Between a clutch's magnet hub and the shaft nut, 20 mm of a 55 mm shaft with a 16 × 10 key has to be filled. The part that does this also guides the armature, a steel ring with a 74 mm bore that slides along it. With heights from the hub's face, the released armature's far side must stop at 15 mm, under a spring force of 93 N. Magnetic flux must not pass through the part from hub to armature. Two M4 screws come through the hub at radius 33 mm, at 54° and 234° from the keyway, and reach 7 mm into it. It works in splashed oil; 400 a year.

Stainless 303 is non-magnetic and machines well, so I turn the bush from hollow bar. Guide and bore are cut in one chucking, which keeps the armature true to the shaft.

The guide is 73.9 mm across and 15 mm long, with 0.1 mm of play in the armature. Above it, a collar 82.5 mm across and 4.7 mm thick overlaps the armature's bore by about 4 mm all round and stops it. A 72 mm boss, 0.3 mm high, completes the 20 mm.

The keyway is broached right through. The screw holes are blind, drilled 12 mm and threaded 9 mm deep, enough for 7 mm of screw. At radius 33 mm they leave 3.5 mm of wall to the bore and almost 2 mm to the guide.

CAD program (OpenSCAD, mm):

```openscad
// Spacer bush.

$fn = 180;

BORE = 55;
KEY_W = 16;
KEY_DEPTH = 4.3;
LENGTH = 70;
BREAK = 0.3;
EDGE = 0.5;
OUTER_PLATES = 6;
WAVE_H = 0.25;
COLLAR_D = 82.5;
COLLAR_T = 4.7;
BOSS_D = 72;
BOSS_H = 0.3;
GUIDE_D = 74;
GUIDE_PLAY = 0.1;
SLACK = 1.2;  // part of the armature's stroke
STROKE = SLACK + OUTER_PLATES * WAVE_H;
ARMATURE_T = 12;
AIR_GAP = 0.3;  // the gap is that of the engaged clutch
ARMATURE_TOP = LENGTH - BOSS_H - COLLAR_T;
ARMATURE_Z = ARMATURE_TOP - ARMATURE_T;
POLE_Z = ARMATURE_Z - STROKE - AIR_GAP;
DOWEL_ANGLE = -36;
BOLTS = 2;
BOLT_R = 33;
BOLT_ANGLE = DOWEL_ANGLE + 90;
BOLT_D = 4;
BOLT_DRILL = 3.3;
BOLT_DRILL_DEPTH = 12;
BOLT_TAP_DEPTH = 9;
eps = 0.01;

module keyway() {
    translate([0, -KEY_W / 2, -eps])
        cube([BORE / 2 + KEY_DEPTH, KEY_W, LENGTH + eps]);
}

// A blind hole along +z that ends in a 118 degree point.
module drilling(diameter, depth) {
    radius = diameter / 2;
    rotate_extrude()
        polygon([[0, -eps], [radius, -eps], [radius, depth], [0, depth + radius / tan(59)]]);
}

// The turned bush, with its bore and all its chamfers.
module body() {
    guide_r = (GUIDE_D - GUIDE_PLAY) / 2;
    collar_r = COLLAR_D / 2;
    boss_r = BOSS_D / 2;
    bore_r = BORE / 2;
    collar_z = ARMATURE_TOP - POLE_Z;
    boss_z = collar_z + COLLAR_T;
    top = boss_z + BOSS_H;
    rotate_extrude()
        polygon([
            [bore_r + EDGE, 0],
            [guide_r - EDGE, 0],
            [guide_r, EDGE],
            [guide_r, collar_z],
            [collar_r - BREAK, collar_z],
            [collar_r, collar_z + BREAK],
            [collar_r, boss_z - BREAK],
            [collar_r - BREAK, boss_z],
            [boss_r, boss_z],
            [boss_r, top],
            [bore_r + EDGE, top],
            [bore_r, top - EDGE],
            [bore_r, EDGE]
        ]);
}

difference() {
    body();
    keyway();
    for (i = [0 : BOLTS - 1])
        rotate([0, 0, BOLT_ANGLE + i * 360 / BOLTS])
            translate([BOLT_R, 0, 0]) {
                drilling(BOLT_DRILL, BOLT_DRILL_DEPTH);
                translate([0, 0, -eps])
                    cylinder(d = BOLT_D, h = BOLT_TAP_DEPTH + eps);
            }
}
```
